Two slender sticks stand either side of the middle of an armchair's back, so 12,000 are needed a year. Along the stick's axis, with zero at the seat's top face, a 12 mm socket in the seat goes down 19 mm, its axis 10° off square to the face; a 12 mm socket in the top rail opens at about 585 mm, 15° off square, and ends at 601 mm. A sitter leaning back indoors may put 100 N across one stick at mid-length, and the stick should give a little under the back without breaking.

Straight-grained ash bends well without breaking and turns cleanly between centres, so this is one lathe piece, 619 mm long.

The ends are 11.8 mm, which leaves 0.2 mm for glue, with 1 mm chamfers. The foot goes right home; the tip stops 1 mm short, so surplus glue has somewhere to go.

Between the ends the stick swells to 22 mm at 205 mm above the seat, then slims to about 14 mm at 345 mm and tapers gently on. The worst section under 100 N at mid-length is near that waist: 12 Nm on 14.3 mm is 42 MPa, against about 100 MPa for ash. The slim upper half gives the flex.

The top 45 mm is parallel, more than this socket takes.

The part in CadQuery (millimetres):

```python
"""Centre spindle."""

import cadquery as cq

PLAY = 0.2  # glue line, off each tenon's diameter
LEAD = 1
SPINDLE_D = 12
SPINDLE_TURNING = [(23, 205, 900), (14, 345, 1500)]
SPINDLE_FOOT, SPINDLE_TENON = 19, 45  # depth in the seat; parallel length at the tip
FOOT_CLEAR = 5
LENGTH = 600  # from the seat to the tip in the bow


def turning(low, stations, high):
    """A turned stick along z. Each end is a chamfered tenon (socket's diameter, z of the end, z where it stops being parallel)."""
    (low_d, bottom, low_z), (high_d, top, high_z) = low, high
    low_r, high_r = (low_d - PLAY) / 2, (high_d - PLAY) / 2
    profile = cq.Sketch().polygon([
        (0, bottom), (low_r - LEAD, bottom), (low_r, bottom + LEAD), (low_r, low_z),
        *((d / 2, z) for d, z, _ in stations),
        (high_r, high_z), (high_r, top - LEAD), (high_r - LEAD, top), (0, top),
        (0, bottom),
    ])
    for d, z, radius in stations:
        corner = cq.selectors.NearestToPointSelector((d / 2, z, 0))
        profile = profile.reset().vertices(corner).fillet(radius)
    return cq.Workplane("XZ").placeSketch(profile.reset()).revolve(360, (0, 0, 0), (0, 1, 0))


result = turning((SPINDLE_D, -SPINDLE_FOOT, FOOT_CLEAR), SPINDLE_TURNING, (SPINDLE_D, LENGTH, LENGTH - SPINDLE_TENON))
```
